Design the hand knob for a lifting screw with 2.54 mm of lead. The user turns it with up to 0.4 N m, sometimes gloved, and must be able to read height to 0.03 mm from it.

Use the screw's axis and the top face of the fixed bridge below as datums. The screw offers a shoulder at 12.5 mm and above it a spigot 6.32 mm in diameter and 13 mm long, with a flat 0.6 mm deep. Below the shoulder stand lock nuts, 15 mm across corners, up to 11 mm, and a 16 mm bearing up to 2 mm. An index line is cut in the bridge's top face, running outward from 19 mm off the axis.

A moving stage comes within 27.3 mm of the axis, up to a height of 19.3 mm. The knob is baked at 200 °C with the rest.

Reading 0.03 mm from a 2.54 mm turn takes at least 85 divisions; 100 gives 0.0254 mm each. On a hub 38.1 mm in diameter the ticks stand 1.2 mm apart, which the eye can follow, and the hub ends beside the index line, 0.5 mm above the bridge. Every fifth tick is longer. With bare ticks, a height within a turn would have to be counted out from the long tick under the set screw's hole, which is easily got wrong. So every second long tick has a figure above it, 0 to 90 and 2.5 mm high. The 0 stands under that hole, and the figures rise counter-clockwise seen from above, since a clockwise turn lifts the stage.

The grip is a knurled rim, 50.8 mm across and 12.7 mm high, where 0.4 N m takes 16 N. It sits on top of the 20 mm hub, so its underside clears the stage by 1.2 mm in height, and it stays 1.9 mm clear sideways.

A recess 20 mm wide and 12 mm deep covers the lock nuts and lets the knob seat on the screw's shoulder. An M4 set screw through the hub bears on the flat. The body is turned from 6061-T6 bar, the ticks and figures are milled, and anodising protects it, though a bake may leave fine cracks in the layer.

The model, in CadQuery:

```python
"""Knob. Origin on the screw's axis in the hub's underside, 0.5 mm above the bridge's top face; z points up.

SPIGOT_Z, KNOB_Z and KNOB_SCREW_Z are heights over a level 166 mm below that face.
"""

import cadquery as cq
from math import cos, pi, radians, sin

EDGE, BREAK = 0.5, 0.3  # at the knurl's ends: how far inside the core the outline of its chamfers starts, and the plain strip beside it
KNURL_PITCH, KNURL_DEPTH, KNURL_HELIX = 1.2, 0.5, 30  # diamond knurl DIN 82 RGE, flanks at 90 degrees
KNURL_STEP = KNURL_PITCH / sin(radians(KNURL_HELIX))  # from groove to groove along the axis
SPIGOT_D = 6.35
SPIGOT_Z = 178.5
KNOB_Z, KNOB_D, KNOB_RIM, HUB_D, HUB_L, KNOB_ROUND = 166.5, 50.8, 12.7, 38.1, 20, 1
KNOB_KNURL = (HUB_L + BREAK, HUB_L + KNOB_RIM - KNOB_ROUND - BREAK)
KNOB_RECESS_D, KNOB_SOCKET, KNOB_SCREW_Z = 20, 15, 182.5
DIAL_TICKS, DIAL_SHORT, DIAL_LONG, DIAL_GROOVE_D, DIAL_DEPTH = 100, 2, 3.5, 1, 0.05
DIAL_CIRCLE = HUB_D + DIAL_GROOVE_D - 2 * DIAL_DEPTH
TICK_GROUP = 5
FIGURE_H, FIGURE_W, FIGURE_LINE, FIGURE_DEPTH, FIGURE_Z = 2.5, 1.5, 0.3, 0.1, 4.2
FIGURE_START, FIGURE_STEP = 90, 6.3  # degrees: the 0 stands under the set screw; from tens to units
# Strokes of the digits 0 to 9, from corner to corner: 0 and 1 are at the foot, 2 and 3 halfway up, 4 and 5 at the top
DIGIT_STROKES = (
    "01 04 15 45", "15", "01 02 23 35 45", "01 15 23 45", "15 23 24",
    "01 13 23 24 45", "01 04 13 23 45", "15 45", "01 04 15 23 45", "01 15 23 24 45",
)


def knurl_teeth(d):
    return round(pi * d * cos(radians(KNURL_HELIX)) / KNURL_PITCH)


def pyramid(base, apex):
    """A solid with flat sides from the base's corners to the apex."""
    sides = [(p, q, apex) for p, q in zip(base, base[1:] + base[:1])]
    faces = [cq.Face.makeFromWires(cq.Wire.makePolygon(points, close=True)) for points in [base, *sides]]
    return cq.Solid.makeSolid(cq.Shell.makeShell(faces))


def knurl(d, z0, z1):
    """Rows of diamond teeth of diameter d on a core at their root; the band has chamfered ends, and a tooth on +X in its middle."""
    root, count, rows = d / 2 - KNURL_DEPTH, knurl_teeth(d), round((z1 - z0) / KNURL_STEP)
    height = 1.1 * KNURL_DEPTH  # a tooth's foot lies inside the core
    band = (
        cq.Workplane("XZ")
        .polyline([(root - EDGE, z0 - EDGE), (root + (z1 - z0) / 2, (z0 + z1) / 2), (root - EDGE, z1 + EDGE)])
        .close()
        .extrude(KNURL_STEP, both=True)
        .val()
    )
    length = height * KNURL_STEP / KNURL_PITCH
    width = length * 2 * pi * root / count / KNURL_STEP
    foot = d / 2 - height
    diamond = [(foot, width, 0), (foot, 0, length), (foot, -width, 0), (foot, 0, -length)]
    tooth = pyramid([cq.Vector(*p) for p in diamond], cq.Vector(d / 2, 0, 0))
    teeth = []
    for row in range(-rows, rows + 1):
        first = tooth.moved(cq.Location((0, 0, (z0 + z1 + row * KNURL_STEP) / 2))).intersect(band)
        teeth += [
            first.moved(cq.Location((0, 0, 0), (0, 0, 1), (k + row / 2) * 360 / count)) for k in range(count)
        ]
    return teeth


def digit_strokes(digit, angle):
    """Solids that cut a digit into the hub at that angle from +X, upright as seen from outside."""
    across, up = FIGURE_W - FIGURE_LINE, (FIGURE_H - FIGURE_LINE) / 2
    strokes = []
    for stroke in DIGIT_STROKES[digit].split():
        a, b = int(stroke[0]), int(stroke[1])
        corner = cq.Vector(HUB_D / 2 - FIGURE_DEPTH, a % 2 * across - FIGURE_W / 2, FIGURE_Z + a // 2 * up)
        width = (b % 2 - a % 2) * across + FIGURE_LINE
        height = (b // 2 - a // 2) * up + FIGURE_LINE
        box = cq.Solid.makeBox(2 * FIGURE_DEPTH, width, height, corner)
        strokes.append(box.moved(cq.Location((0, 0, 0), (0, 0, 1), angle)))
    return strokes


recess, rim = SPIGOT_Z - KNOB_Z, KNOB_D - 2 * KNURL_DEPTH
knob = (
    cq.Workplane("XY")
    .circle(HUB_D / 2)
    .extrude(HUB_L)
    .union(cq.Workplane("XY", origin=(0, 0, HUB_L)).circle(rim / 2).extrude(KNOB_RIM))
    .faces(">Z")
    .edges()
    .fillet(KNOB_ROUND)
    .cut(cq.Workplane("XY").circle(KNOB_RECESS_D / 2).extrude(recess))
    .cut(cq.Workplane("XY", origin=(0, 0, recess)).circle(SPIGOT_D / 2).extrude(KNOB_SOCKET))
    .cut(cq.Workplane("XZ", origin=(0, 0, KNOB_SCREW_Z - KNOB_Z)).circle(4 / 2).extrude(-HUB_D))  # M4 for the set screw
)
for count, length in ((DIAL_TICKS, DIAL_SHORT), (DIAL_TICKS // TICK_GROUP, DIAL_LONG)):
    knob = knob.cut(
        cq.Workplane("XY").polarArray(DIAL_CIRCLE / 2, 0, 360, count).circle(DIAL_GROOVE_D / 2).extrude(length)
    )

# A figure over every second long tick, rising counter-clockwise seen from above
for figure in range(0, DIAL_TICKS, 2 * TICK_GROUP):
    digits = str(figure)
    for k, digit in enumerate(digits):
        angle = FIGURE_START + figure * 360 / DIAL_TICKS + (k - (len(digits) - 1) / 2) * FIGURE_STEP
        knob = knob.cut(cq.Workplane("XY").newObject(digit_strokes(int(digit), angle)))

result = cq.Workplane(obj=knob.val().fuse(*knurl(KNOB_D, *KNOB_KNURL)))
```
